- The part is the outer tube of a gripper arm on an underwater vehicle. It keeps two gearmotors and their gears dry and carries the arm. 40 a year.
- Datum: the tube's rear end, mm. Front and rear plugs have shoulders 193 apart and spigots 15 long, turned to suit the bore, each with an O-ring of 2 mm cord.
- Each plug has three M3 threads, evenly spaced, 4.5 from its end of the tube and outboard of its O-ring.
- The drives inside stand on round plates of 34.5 diameter. The tube slides over them last.
- Two clamps of 40 bore and 10 width hold it, centred at 14 and 68.
- When the vehicle lands on its nose, 96 N acts across the arm at 322.
- 20 bar outside, fresh and sea water.

The clamps fix 40 mm outside, and the drives need more than 34.5 mm inside. Stock 6061 tube with a 35 mm bore fits between the two and leaves a 2.5 mm wall.

That wall is strong enough. Pressure makes 2 · 40/(2 · 2.5) = 16 MPa. The landing load, 254 mm ahead of the front clamp, bends it with 24 N m, or about 9 MPa. Room inside decides the size, not strength.

Each end is bored to 36 mm for 16 mm, to give the O-ring a round, smooth seat. The first 6.5 mm is opened to 37 mm. The three 3.4 mm screw holes lie in this wider mouth, so the ring passes their edges without being squeezed or cut. A 2 mm taper then leads it into the seat. Hard anodising protects the tube from sea water.

The part in FreeCAD (millimetres):

```python
"""Gripper tube."""

import math
import FreeCAD as App
import Part
from FreeCAD import Vector

CLEAR = {1.6: 1.8, 2: 2.4, 2.5: 2.9, 3: 3.4, 4: 4.5, 5: 5.5, 6: 6.6, 8: 9}


def polar(radius, angle):
    return radius * math.cos(math.radians(angle)), radius * math.sin(math.radians(angle))


def circle(radius, count, start=0):
    return [polar(radius, start + k * 360 / count) for k in range(count)]


def tube_sizes(d, bore, length, seat, mouth):
    """A tube whose ends are bored 1 mm over its stock bore, with a lead-in for the O-ring.
    Screw holes lie in a wider mouth (diameter, depth), so that the ring passes them unsqueezed."""
    lead_in = [(mouth[0], 0), mouth, (bore, mouth[1] + 2)]
    end = lead_in + [(bore, seat), (bore - 1, seat + 1)]
    return [(d, 0), (d, length)], end + [(b, length - z) for b, z in reversed(end)]


TOOL_D = 40


def radial(d, z, start=90):
    """Three places round a diameter, each with its outward direction."""
    return [(Vector(x * d / 2, y * d / 2, z), Vector(x, y, 0)) for x, y in circle(1, 3, start)]


ARM_BORE = 36
ARM_L = 193
ARM_SCREW = 4.5
ARM_MOUTH = (37, 6.5)
ARM_TUBE = tube_sizes(TOOL_D, ARM_BORE, ARM_L, 16, ARM_MOUTH)
ARM_SCREWS = radial(TOOL_D, ARM_SCREW) + radial(TOOL_D, ARM_L - ARM_SCREW)


def half_section(sizes):
    """The half section of a turned piece, on the XZ plane."""
    outer, inner = sizes
    rim = [*outer, *reversed(inner), outer[0]]
    return Part.Face(Part.makePolygon([Vector(d / 2, 0, z) for d, z in rim]))


def drill(part, holes, d, depth):
    """Drills the part inward from each place."""
    drills = [Part.makeCylinder(d / 2, depth + 0.2, p + n * 0.2, n * -1) for p, n in holes]
    return part.cut(drills)


tube = half_section(ARM_TUBE).revolve(Vector(0, 0, 0), Vector(0, 0, 1), 360)
tube = drill(tube, ARM_SCREWS, CLEAR[3], 3.5)

result = tube
Part.show(result)
```
